This table holds a thinned wafer by suction while it is rinsed and spun dry at 3000 rpm. Datum: its axis, z = 0 at the wafer's underside, table raised.
- Wafers: 150 mm, with a flat 69 mm from the centre, and 200 mm.
- A porous plate, 126 mm in diameter and 5 mm thick, is bonded in flush with z 0. Vacuum −90 kPa.
- Stem: nose 15.98 mm in diameter, end at z −13, shoulder at z −33, with a flat 7 mm from the axis toward x. A 5 mm suction hole with an O-ring opens in its end.
- The bowl stays still while table and stem sink 40 mm. Its central chimney, 54 mm outside and 41 mm inside, ends at z −57; its floor lies at z −103.
- No water may get down the chimney to the bearing.
- The table must come off for service.
- 60 a year.

The smallest wafer sets the diameter. At 134 mm the table ends 2 mm inside its flat, so the porous plate is always covered and draws no false air. It holds with 0.0125 m² × 90,000 Pa = 1.1 kN.

A skirt under the table keeps the bearing dry. Raised, it still laps 3 mm over the chimney; lowered, it stops 3 mm above the bowl's floor. It is 62 mm wide inside, so it passes the chimney with 4 mm to spare.

The hub rests on the stem's end, where the O-ring seals, and stays 0.5 mm clear of the shoulder. If both touched, the seal might not close. An M5 set screw holds it, reached through a 6 mm hole in the skirt. Grooves under the porous plate spread the suction.

The table is turned from aluminium and balanced. It thins to 9 mm at the rim, because weight there costs most to start and stop.

CAD program (OpenSCAD, mm):

```openscad
// Spinner table. It seats on the stem's end, clear of its shoulder; its skirt laps over the bowl's chimney.
// Heights are counted from the machine's floor: the datum z = 0, the wafer's underside, lies at 885 here.

$fn = 192;
eps = 0.01;

SEAT_RELIEF = 0.5;
WORK_Z = 885;  // the table's face, on which the wafer lies
SUCTION_BORE = 4.2;
PAD_POROUS = [126, 5];  // diameter, thickness
BOWL_TOP = 870;
SPIN_TABLE_D = 134;
SPIN_SKIRT = [70, 62];
SPIN_SKIRT_Z = 825;  // lowered, the skirt is 3 over the bowl's floor
SPIN_NOSE = 16;
SPIN_NOSE_Z = [852, 872];
SPIN_HUB = 34;
SPIN_FLAT = 7;

// set screw, which bears from +x on the stem's flat
screw_m = 5;
screw_pitch = 0.8;
screw_length = 8;
screw_grip = -3;  // the thread's mouth lies 3 outside the screw's outer end
screw_z = 861;

outer = SPIN_SKIRT[0];
inner = SPIN_SKIRT[1];
low = SPIN_NOSE_Z[0] + SEAT_RELIEF;
high = SPIN_NOSE_Z[1];

// The solid of an outline of [diameter, z] corners about z.
module turned(corners) {
    rotate_extrude()
        polygon([for (c = corners) [c[0] / 2, c[1]]]);
}

// A blind tapped hole, down from its mouth at the origin; it is drilled two pitches deeper.
module threaded(d, pitch, depth) {
    translate([0, 0, -depth])
        cylinder(d = d, h = depth);
    translate([0, 0, -depth - 2 * pitch])
        cylinder(d = d - pitch, h = depth + 2 * pitch);
}

// The recess for a porous plate, with its grooves.
module suction_seat(face) {
    d = PAD_POROUS[0];
    t = PAD_POROUS[1];
    groove = 2;
    translate([0, 0, face - t])
        cylinder(d = d, h = t + eps);
    translate([0, 0, face - t - groove])
        linear_extrude(groove + eps) {
            difference() {
                circle(d = 87);
                circle(d = 77);
            }
            square([82, 5], center = true);
        }
}

difference() {
    turned([
        [0, high], [SPIN_NOSE, high], [SPIN_NOSE, low + 0.5], [SPIN_NOSE + 1, low],
        [SPIN_HUB, low], [SPIN_HUB, BOWL_TOP],
        [inner, BOWL_TOP], [inner, SPIN_SKIRT_Z], [outer, SPIN_SKIRT_Z], [outer, BOWL_TOP],
        [SPIN_TABLE_D, WORK_Z - 9], [SPIN_TABLE_D, WORK_Z], [0, WORK_Z]
    ]);

    suction_seat(WORK_Z);

    translate([0, 0, high - eps])
        cylinder(d = SUCTION_BORE, h = WORK_Z - high);

    // to the set screw
    translate([inner / 2 - 1, 0, screw_z])
        rotate([0, 90, 0])
            cylinder(d = 6, h = (outer - inner) / 2 + 2);

    translate([SPIN_FLAT + screw_length - screw_grip, 0, screw_z])
        rotate([0, 90, 0])
            threaded(screw_m, screw_pitch, screw_length - screw_grip + 2 * screw_pitch);
}
```
